- Turns with a track idler made of two discs, one each side of a frame. 160 a year.
- Datum: middle of the frame, along the axis.
- Two ball bearings sit in the frame, bore 12, their inner rings from 3.5 to 11.5 on either side.
- Discs: bore 12 from 11.5 to 21, then a floor 3 thick with a 6.6 hole. An M6 × 12 socket screw comes through it from outside.
- The screws must clamp disc, inner ring and axle into one stack, without play.
- Load: 1180 N in all, as the belt's peak pull of 600 N turns back round the tip idler; half on each disc, acting 23.5 from the middle.
- Water, mud and stone dust; discs come off for each belt change.

Mud gets at the ends each time a disc comes off, so I take 303 stainless, which also turns well.

A collar of 16 mm, 7 long, fills the space between the inner rings and gives them their shoulders. The 12 mm seats beside it are as long as the rings. Beyond them the ends drop to 11.97, so that discs slide on by hand. The axle is 41 long and stops 0.5 short of each disc's floor; the screw therefore pulls the disc against the ring, and the ring against the collar.

Each end has an M6 thread 12 deep, of which the screw uses 8.5. The two drilled holes leave 11 mm solid between them. At the bearing the load bends a 12 mm section with a 5 mm hole: 590 N × 16 mm / 165 mm³ = 57 MPa, which is low for this steel. It is turned from both ends.

The part in build123d (millimetres):

```python
"""Idler axle."""

from build123d import *

PITCH = {3: 0.5, 4: 0.7, 5: 0.8, 6: 1, 8: 1.25}
TAP_DRILL = {3: 2.5, 4: 3.3, 5: 4.2, 6: 5, 8: 6.8}
SLIP, LEAD_IN = 0.03, 0.5  # taken off a shaft that slides into an H7 bore; chamfer
FRAME_HALF = 10
DISC_FLOOR = 24
DISC_HUB = FRAME_HALF + 1.5
AXLE_END, AXLE_THREAD = DISC_FLOOR - 3.5, 12
AXLE = [(0, -AXLE_END), (12 - SLIP, -AXLE_END), (12 - SLIP, -DISC_HUB), (12, -DISC_HUB), (12, 8 - DISC_HUB), (16, 8 - DISC_HUB), (16, DISC_HUB - 8), (12, DISC_HUB - 8), (12, DISC_HUB),
        (12 - SLIP, DISC_HUB), (12 - SLIP, AXLE_END), (0, AXLE_END)]


def broken(profile, size=LEAD_IN):
    """A turned profile of (diameter, z) as (radius, z), with a chamfer on each square outside corner."""
    points, out = [Vector(d / 2, z) for d, z in profile], []
    for before, p, after in zip(points[-1:] + points, points, points[1:] + points[:1]):
        a, b = p - before, after - p
        if p.X > 0 and min(a.length, b.length) > 2.5 * size and a.normalized().cross(b.normalized()).Z > 0.99:
            out += [p - a.normalized() * size, p + b.normalized() * size]
        else:
            out.append(p)
    return [(p.X, p.Y) for p in out]


def half_section(profile, chamfer_size=LEAD_IN):
    with BuildSketch(Plane.XZ) as s:
        Polygon(*(broken(profile, chamfer_size) if chamfer_size else [(d / 2, z) for d, z in profile]), align=None)
    return s.sketch


def level(z, up=1):
    """The plane at z with the piece's own x and y; up=-1 looks at it from below, so that y changes sign."""
    return Plane((0, 0, z), (1, 0, 0), (0, 0, up))


def holes(face, points, d, depth):
    with Locations(face):
        with Locations(*points):
            Cylinder(d / 2, depth, align=(Align.CENTER, Align.CENTER, Align.MAX), mode=Mode.SUBTRACT)


def tapped(face, points, m, depth):
    """Blind threads, drilled three pitches deeper."""
    holes(face, points, m, depth)
    holes(face, points, TAP_DRILL[m], depth + 3 * PITCH[m])


with BuildPart() as p:
    revolve(half_section(AXLE), Axis.Z)
    tapped(level(AXLE_END), [(0, 0)], 6, AXLE_THREAD)
    tapped(level(-AXLE_END, -1), [(0, 0)], 6, AXLE_THREAD)

result = p.part
```
